Six of these hold a drone's two thin covers to its hub, one above and one below, each by an M3 screw that is undone for transport or service. Heights count from the top face of the hub plate, which is 2 mm thick and ends in a straight edge 150 mm from the hub's axis; an M3 screw at radius 142 fixes the part there. The upper cover's inner face lies at radius 187.6, 9.2 mm up, and its screw leans 16° outward from vertical. The lower cover's inner face lies at radius 193.8, 16.7 mm down, and its screw comes in from outside, from 42° below level. Together the covers weigh about 0.7 kg, and wind and hands push on them outdoors. The yearly need is 120.

Two seats at odd angles on one arm would take several set-ups on a mill. Nylon powder printing makes them in one piece.

The section is drawn in the radial plane and revolved about the hub's axis, then cut to a 12 mm width. Both seats therefore follow the covers round, and a thin sheet isn't pulled flat by its screw. Each seat is 12 mm long in section and has a hole 7.5 mm deep for a threaded insert, since these screws are undone often and would wear a thread in plain nylon.

A single screw at radius 142 would let the arm swing sideways or tip. The foot therefore runs back to radius 135, and a lip drops 6 mm over the plate's edge, 0.1 to 0.2 mm clear of it. The foot is 8 mm thick. From there the arm deepens outward to reach both seats.

The part in FreeCAD (millimetres):

```python
"""Shell bracket. Reaches from the upper plate's edge to the dome above and the fairing below"""

import math
import FreeCAD as App
import Part
from FreeCAD import Vector


def sin(degrees):
    return math.sin(math.radians(degrees))


def cos(degrees):
    return math.cos(math.radians(degrees))


def tan(degrees):
    return math.tan(math.radians(degrees))


SIDES = (1, -1)
UP = Vector(0, 0, 1)
M3_CLEAR = 3.4
INSERT_D = 4
INSERT_HOLE = 7.5
PLATE_T = 2
HUB_GAP = 40
LOWER_Z = 363
FLOOR_Z = LOWER_Z + PLATE_T
UPPER_Z = FLOOR_Z + HUB_GAP
ROOF_Z = UPPER_Z + PLATE_T
HUB_BAY_R = 150
RIM_SPACER_R = 142
DOME_Z = 410
DOME_R = 214
BRIM_SLOPE = 16
DOME_WALL = 1.3
FAIRING_Z = 255
FAIRING_H = 150
FAIRING_WALL = 1.9
FLARE = [(135, 0), (165, 92), (211, FAIRING_H)]
DOME_SCREW_R = 188
FAIRING_SCREW_Z = 134
SHELL_BRACKET_W = 12
SHELL_FOOT_T = 8
BRIM_WAY = Vector(sin(BRIM_SLOPE), 0, cos(BRIM_SLOPE))
DOME_SEAT = Vector(DOME_SCREW_R, 0, (DOME_R - DOME_SCREW_R) * tan(BRIM_SLOPE))
FLARE_ARC = Part.Circle(*[Vector(x, 0, z) for x, z in FLARE])
FLARE_RISE = (FLARE_ARC.Center.z - FAIRING_SCREW_Z) / FLARE_ARC.Radius
FLARE_WAY = Vector(math.sqrt(1 - FLARE_RISE**2), 0, FLARE_RISE)
FAIRING_SEAT = FLARE_ARC.Center - FLARE_WAY * FLARE_ARC.Radius
DOME_PAD = DOME_SEAT - BRIM_WAY * DOME_WALL + Vector(0, 0, DOME_Z - ROOF_Z)
FAIRING_PAD = FAIRING_SEAT - FLARE_WAY * FAIRING_WALL + Vector(0, 0, FAIRING_Z - ROOF_Z)


def rod(at, way, d, length):
    return Part.makeCylinder(d / 2, length, at, way)


def seat(centre, way):
    return [(centre.x + s * 6 * way.z, centre.z - s * 6 * way.x) for s in SIDES]


heel, lip = RIM_SPACER_R - 7, HUB_BAY_R + 0.2
outline = [(heel, 0), (lip, 0), (lip, -6), (172, -6), (180, -12), *seat(FAIRING_PAD, FLARE_WAY), *seat(DOME_PAD, BRIM_WAY), (172, SHELL_FOOT_T), (heel, SHELL_FOOT_T)]
points = [Vector(x, 0, z) for x, z in outline]
profile = Part.Face(Part.makePolygon(points + points[:1]))

# A sector wider than the bracket, trimmed to its width
part = profile.rotated(Vector(0, 0, 0), UP, -10).revolve(Vector(0, 0, 0), UP, 20)
part = part.common(Part.makeBox(DOME_R, SHELL_BRACKET_W, 2 * HUB_GAP, Vector(DOME_R / 2, -SHELL_BRACKET_W / 2, -HUB_GAP)))

holes = [rod(Vector(RIM_SPACER_R, 0, 0), UP, M3_CLEAR, SHELL_FOOT_T)]
for centre, way in ((DOME_PAD, BRIM_WAY), (FAIRING_PAD, FLARE_WAY)):
    holes.append(rod(centre + way, way * -1, INSERT_D, INSERT_HOLE + 1))

result = part.cut(holes).removeSplitter()
Part.show(result)
```
